The middle panel of a headboard is open at the back, and needs a closure that hides the frame and keeps dust out. Taking the panel's lower corner as zero, its back measures 1,320 mm across and 909 mm up, with a rim of upholstery fabric 25 mm wide along all four edges. Six bolts that join the panel to its neighbours are reached through the opening, so the closure must come off without tools and go back on. It faces the bedroom wall and carries only its own weight. One is needed a bed, 1,000 a year.

The closure carries nothing, so a flat sheet of 1 mm nonwoven is enough. Unlike woven cloth it does not fray, so the cut edges need no hem and the piece is finished when it leaves the cutter.

It measures 1,308 x 897 mm. That keeps it 6 mm inside the panel on every side, where it cannot be seen from the front, and still covers most of the fabric rim. The 19 mm overlap holds nearly the full width of a 20 mm hook-and-loop tape round the whole edge, so the sheet peels off to reach the bolts. It has no holes, because the bolts are worked with the sheet removed.

The part in CadQuery (millimetres):

```python
"""Centre back cloth."""

import cadquery as cq

FIELD_W = 330
FIELD_H = 303
CENTRE_W = 4 * FIELD_W
CENTRE_H = 3 * FIELD_H
CLOTH = 1
ROLL = 6

result = (
    cq.Workplane("XY")
    .box(CENTRE_W - 2 * ROLL, CENTRE_H - 2 * ROLL, CLOTH)
    .translate((CENTRE_W / 2, CENTRE_H / 2, 0))
)
```
